Two gripper jaws slide apart in this head, which also carries the cranks that drive them and sits on the gripper's housing; it may weigh 150 g at most, and 3,000 are needed a year. From the middle of its underside (X along the travel, Z up), each jaw has a T-shaped foot 17.94 mm wide and 6.94 mm high, with its sole at Z 17 and an 8.6 mm neck above, which covers X 0.5 to 25.2 closed and 8.1 to 32.8 open, and loads the head with 240 N upward or 11 N m about any axis. Two housing tongues, 56 mm wide, 16 mm high and 24 mm apart, locate it; 5 mm dowels along Y at X ±22, Z 11 hold it and carry cranks 7 mm thick, between which a rod head of 14 by 7 mm on an 8 mm shank rises centrally, and a snap-on cover needs a catch at each end. Under each crank a saddle of the housing, 7.6 by 7 mm, rises to Z 6.7. The underside also holds in the cylinder's plug, 27.9 mm across with a 15 mm dish in its top, which air at 8 bar pushes up with about 450 N.

The mass limit settles the material: this shape weighs about 93 g in aluminium and 270 g in steel. I use 6061-T6, hard anodised because the jaws slide on it.

An extrusion brings the T-groove undersize, and milling finishes it to 18 by 7 mm with a 9 mm mouth. When 11 N m rolls a jaw, one 4 mm lip carries about 850 N and sees some 35 MPa at its root. The head is 66.1 mm long, so an open foot still lies wholly inside it.

Recesses fit the tongues with 0.1 to 0.3 mm of play before anodising, and the dowel holes are reamed together with the housing. One slot, 59 by 7.6 mm, passes cranks and rod head, and a 9 mm hole in its middle clears the shank. Beside the slot, about 250 mm² of the underside still bears on the plug, at under 2 MPa. A notch 1 mm deep at each end of the slot clears the cranks' short arms when open. Below Z 9.2 the ends step in by about 1 mm, which gives the cover its ledges.

The part in FreeCAD (millimetres):

```python
"""Guide head. Origin: middle of the underside, which lies on the body."""

from math import radians, tan
import FreeCAD as App
import Part
from FreeCAD import Vector

DRILL_POINT = 140
LEAD_IN = 0.3
PIN_PRESS = 0.01
BODY_Z = 59
TONGUE_GAP = 24
PIVOT_X = 22
PIVOT_Z = 70
PIN_D = 5
HEAD_X, HEAD_Y, HEAD_TOP, HEAD_CHAMFER, HEAD_LEAD = 66.1, 34.4, 87, 0.8, 0.6
HEAD_FOOT_X, LEDGE_Z = 64, 68.2  # the cap snaps under the ledges
RECESS_X, RECESS_TOP, RECESS_R, RECESS_PLAY = 56.3, 75.2, 3.2, 0.1  # the tongues locate the head in these both ways
GUIDE_FLOOR, GUIDE_W, GUIDE_H, GUIDE_MOUTH = 76, 18, 7, 9  # T-groove
LEVER_SLOT_X, LEVER_SLOT_Y, ROD_WAY_D, ROD_WAY_TOP = 59, 7.6, 9, 73
NOTCH_X, NOTCH_W, NOTCH_DEPTH = 26, 8, 1  # in the groove's floor, from the centre of its round end outward; the open lever's short arm swings into it
SIDES = (1, -1)


def point_length(d):
    """Height of a drill's cone."""
    return d / 2 / tan(radians(DRILL_POINT / 2))


def rounded_box(x, y, z, r, centre_y=0):
    """A box that stands on z = 0, with its upright edges rounded."""
    box = Part.makeBox(x, y, z, Vector(-x / 2, centre_y - y / 2, 0))
    return box.makeFillet(r, [e for e in box.Edges if e.BoundBox.ZLength > z / 2])


def head_section():
    """The extrusion's outline in (y, z) above the body's top face."""
    top, floor = HEAD_TOP - BODY_Z, GUIDE_FLOOR - BODY_Z
    half = [(HEAD_Y / 2, 0), (HEAD_Y / 2, top - HEAD_CHAMFER), (HEAD_Y / 2 - HEAD_CHAMFER, top), (GUIDE_MOUTH / 2, top),
            (GUIDE_MOUTH / 2, floor + GUIDE_H), (GUIDE_W / 2, floor + GUIDE_H), (GUIDE_W / 2, floor)]
    return half + [(-y, z) for y, z in reversed(half)]


cheek = (TONGUE_GAP - RECESS_PLAY) / 2

points = [Vector(-HEAD_X / 2, y, z) for y, z in head_section()]
head = Part.Face(Part.makePolygon(points + points[:1])).extrude(Vector(HEAD_X, 0, 0))

# steps under the snap ledges
step_x = (HEAD_X - HEAD_FOOT_X) / 2
for x in (-HEAD_X / 2, HEAD_FOOT_X / 2):
    head = head.cut(Part.makeBox(step_x, HEAD_Y, LEDGE_Z - BODY_Z, Vector(x, -HEAD_Y / 2, 0)))

# recesses for the tongues
for side in SIDES:
    head = head.cut(rounded_box(RECESS_X, HEAD_Y, RECESS_TOP - BODY_Z, RECESS_R, side * (cheek + HEAD_Y / 2)))

# room for the levers, their saddles and the rod
head = head.cut(rounded_box(LEVER_SLOT_X, LEVER_SLOT_Y, GUIDE_FLOOR - BODY_Z, RECESS_R))
rod_way_z = ROD_WAY_TOP - BODY_Z
rod_way = Part.makeCylinder(ROD_WAY_D / 2, rod_way_z)
rod_way = rod_way.fuse(Part.makeCone(ROD_WAY_D / 2, 0, point_length(ROD_WAY_D), Vector(0, 0, rod_way_z)))
head = head.cut(rod_way)

# notches that keep the slot's round corners off the short arms
notch_z = GUIDE_FLOOR - BODY_Z - NOTCH_DEPTH
notch = Part.makeCylinder(NOTCH_W / 2, NOTCH_DEPTH, Vector(NOTCH_X, 0, notch_z))
notch = notch.fuse(Part.makeBox(HEAD_X / 2, NOTCH_W, NOTCH_DEPTH, Vector(NOTCH_X, -NOTCH_W / 2, notch_z))).removeSplitter()
head = head.cut(notch)
head = head.cut(notch.rotated(Vector(0, 0, 0), Vector(0, 0, 1), 180)).removeSplitter()

underside = min(head.Faces, key=lambda f: f.CenterOfMass.z)
head = head.makeChamfer(HEAD_LEAD, underside.Edges)

pin_r = (PIN_D - PIN_PRESS) / 2
for side in SIDES:
    inward = Vector(0, -side, 0)
    for x in (-PIVOT_X, PIVOT_X):
        start = Vector(x, side * cheek, PIVOT_Z - BODY_Z)
        pin_hole = Part.makeCone(pin_r + LEAD_IN, pin_r, LEAD_IN, start, inward)
        pin_hole = pin_hole.fuse(Part.makeCylinder(pin_r, cheek - LEAD_IN, start + inward * LEAD_IN, inward))
        head = head.cut(pin_hole)

result = head.removeSplitter()
Part.show(result)
```
